The upper blade of a bench shear, 170 x 18 x 8 mm with three M5 screws 65 mm apart, needs a slide to drive it 13.2 mm down against 5,400 N, oiled, for 250,000 cuts; 1,000 a year. Side guides stand 172 mm apart, centred 3 mm left of the frame's centreline, and front and rear guides 16.04 mm apart. Heights above the table with the slide up are: blade edge 3.5 mm at its right end, rising left at 3 degrees, its face 0.2 mm behind the slide's; two M5 hold-down screws at 33.5 mm, 80 mm apart; two 12 mm stop pins at 70 mm, 142 mm apart, 7 mm proud of the rear guides; and a 46 x 20 x 25 mm rack centred at 106.3 mm, 11 to 31 mm right of centre and 6 mm behind the front face, on two M5 screws 16 mm apart, one above the other 23 mm right of centre, beside a 30 mm pinion with its axis at 100 mm, greased from the front behind a cover centred at 106.3 mm on four M3 screws, 47 mm apart across and 32 mm in height. Hold-down screws, pins, pinion and cover are centred on the frame's centreline.

Play decides how evenly the blades pass, so the slide is C45 plate, milled on both sides and then ground on its faces and running edges. At 171.96 x 16 mm it has 0.04 mm of play each way.

Both ends of the cutting force go into shoulders. The blade's seat is cut at 3 degrees with a full-length ledge, and its 8.2 mm depth keeps the blade clear of the front guides. Behind it 7.8 mm is left for the M5 threads. The slide's lower edge follows the slope and leaves the blade 2 mm proud.

The rack sits in a pocket 10 mm deep whose end takes its thrust: 5,400 / (15 x 10) = 36 MPa on the flat between the corners. The pocket is 48 mm wide, so the pinion fits in beside the rack, and a 28 x 22 mm port in its floor lets grease in.

Two blind slots at the back, 25.2 mm long, take the 12 mm pins and so end the stroke at 13.2 mm both ways.

The part in FreeCAD (millimetres):

```python
"""Slide, in its upper position. Its front face is z = 0 and z runs to the rear; x runs left from the frame's centreline and y up, with the table's top at y = 50."""

import FreeCAD as App
import Part
from FreeCAD import Vector
from math import pi, radians, sin

PITCH = {3: 0.5, 4: 0.7, 5: 0.8, 6: 1, 8: 1.25}
TAP_DEEP, DRILL_DEEP = 11.5, 14  # defaults of tapped(), not used here
BED_Z = 46
WAY_W = 178
AXIS_Z = 150
TABLE_T = 4
TABLE_Z = BED_Z + TABLE_T
BLADE_L, BLADE_H, BLADE_T, BLADE_PITCH = 170, 18, 8, 65  # ground square, for four sharp edges
RAKE = 3
FEED_GAP = 3.5
PLAY = 0.04
BLADE_LET = 0.2
GIB_ROOM = 6
CUT_Y = GIB_ROOM / 2  # middle of slide and blades
SLIDE_W, SLIDE_T, SLIDE_TOP = WAY_W - GIB_ROOM - PLAY, 16, 188
UPPER_Z = TABLE_Z + FEED_GAP + BLADE_L / 2 * sin(radians(RAKE)) + BLADE_H / 2
BLADE_PROUD = 2
BLADE_HOLES = [-BLADE_PITCH, 0, BLADE_PITCH]
LID_PITCH = (47, 32)
LID_TAP = 7.5
PORT_W, PORT_H = 28, 22  # greasing port behind the gear cover
PIN_D = 12
PIN_Y = 71
PIN_Z = 120
PIN_PROUD = 7
PIN_SLOT = 12.6
MODULE = 2
TEETH = 12
SHIFT = 0.5
PITCH_R, TOOTH = MODULE * TEETH / 2, pi * MODULE
SWING = 63
STROKE = PITCH_R * radians(SWING)
RACK_L = 46
RACK_W = 20
RACK_R = 5
RACK_FLOOR = 6
RACK_Y, RACK_Z = -PITCH_R - SHIFT * MODULE, AXIS_Z + TOOTH  # middle of its pitch line
RACK_HOLES = [(-10, -8), (-10, 8)]
GEAR_ROOM = 48  # width of the slide's pocket
BRACKET_Z = 83.5
BRACKET_Y = 40
SIDES = (-1, 1)
DOWN = Vector(0, 0, -1)
OVER = 1  # cutting tools reach this far out of the slide


def corners(pitch):
    return [(a * pitch[0] / 2, b * pitch[1] / 2) for a, b in ((-1, -1), (1, -1), (1, 1), (-1, 1))]


def tapped(d, deep=TAP_DEEP, drilled=DRILL_DEEP):
    """The room of a blind tapped hole, down from z = 0."""
    core = (d - PITCH[d]) / 2
    thread = Part.makeCylinder(d / 2, deep, Vector(), DOWN)
    drill = Part.makeCylinder(core, drilled - deep, Vector(0, 0, -deep), DOWN)
    tip = Part.makeCone(core, 0, 0.6 * core, Vector(0, 0, -drilled), DOWN)
    return thread.multiFuse([drill, tip])


def rounded_box(x, y, z, w, h, t, r):
    """A box with rounded upright edges, centred on x and y, up from z."""
    box = Part.makeBox(w, h, t, Vector(x - w / 2, y - h / 2, z))
    return box.makeFillet(r, [e for e in box.Edges if e.BoundBox.ZLength > t / 2])


def upright_slot(x, y, z, length, width, t):
    """A slot along y, centred on x and y, up from z."""
    r = width / 2
    a = length / 2 - r
    p1, p2 = Vector(x + r, y - a, z), Vector(x + r, y + a, z)
    p3, p4 = Vector(x - r, y + a, z), Vector(x - r, y - a, z)
    wire = Part.Wire([
        Part.LineSegment(p1, p2).toShape(),
        Part.Arc(p2, Vector(x, y + a + r, z), p3).toShape(),
        Part.LineSegment(p3, p4).toShape(),
        Part.Arc(p4, Vector(x, y - a - r, z), p1).toShape(),
    ])
    return Part.Face(wire).extrude(Vector(0, 0, t))


# the upper blade on the slide's face
UPPER = App.Placement(Vector(CUT_Y, UPPER_Z, 0), App.Rotation(Vector(0, 0, 1), RAKE))

slide = Part.makeBox(SLIDE_W, SLIDE_TOP - TABLE_Z, SLIDE_T, Vector(CUT_Y - SLIDE_W / 2, TABLE_Z, 0))
below = Part.makeBox(2 * SLIDE_W, BLADE_H, SLIDE_T + 2 * OVER, Vector(-SLIDE_W, BLADE_PROUD - 1.5 * BLADE_H, -OVER))
slide = slide.cut(below.transformed(UPPER.toMatrix()))
seat = Part.makeBox(2 * SLIDE_W, BLADE_H, BLADE_T + BLADE_LET + OVER, Vector(-SLIDE_W, -BLADE_H / 2, -OVER))
slide = slide.cut(seat.transformed(UPPER.toMatrix()))

slide = slide.cut(rounded_box(0, RACK_Z, -OVER, PORT_W, PORT_H, SLIDE_T + 2 * OVER, RACK_R))

# the pocket's ends carry the rack's thrust
slide = slide.cut(rounded_box(
    RACK_Y + MODULE - RACK_W + GEAR_ROOM / 2, RACK_Z, RACK_FLOOR,
    GEAR_ROOM, RACK_L + PLAY, SLIDE_T - RACK_FLOOR + OVER, RACK_R - 0.5))

for s in SIDES:
    slide = slide.cut(upright_slot(
        s * PIN_Y, PIN_Z + STROKE / 2, SLIDE_T - PIN_PROUD - 1,
        STROKE + PIN_D, PIN_SLOT, PIN_PROUD + 1 + OVER))

holes = [UPPER.multVec(Vector(u, 0, 0)) for u in BLADE_HOLES]
holes += [Vector(s * BRACKET_Y, BRACKET_Z, 0) for s in SIDES]
holes += [Vector(RACK_Y + u, RACK_Z + v, 0) for u, v in RACK_HOLES]
for p in holes:
    slide = slide.cut(Part.makeCylinder(2.5, SLIDE_T + 2 * OVER, p + Vector(0, 0, -OVER)))

lid_hole = tapped(3, LID_TAP, LID_TAP + 2)
for u, v in corners(LID_PITCH):
    place = App.Placement(Vector(u, RACK_Z + v, 0), App.Rotation(Vector(1, 0, 0), 180))
    slide = slide.cut(lid_hole.transformed(place.toMatrix()))

result = slide.removeSplitter()
Part.show(result)
```
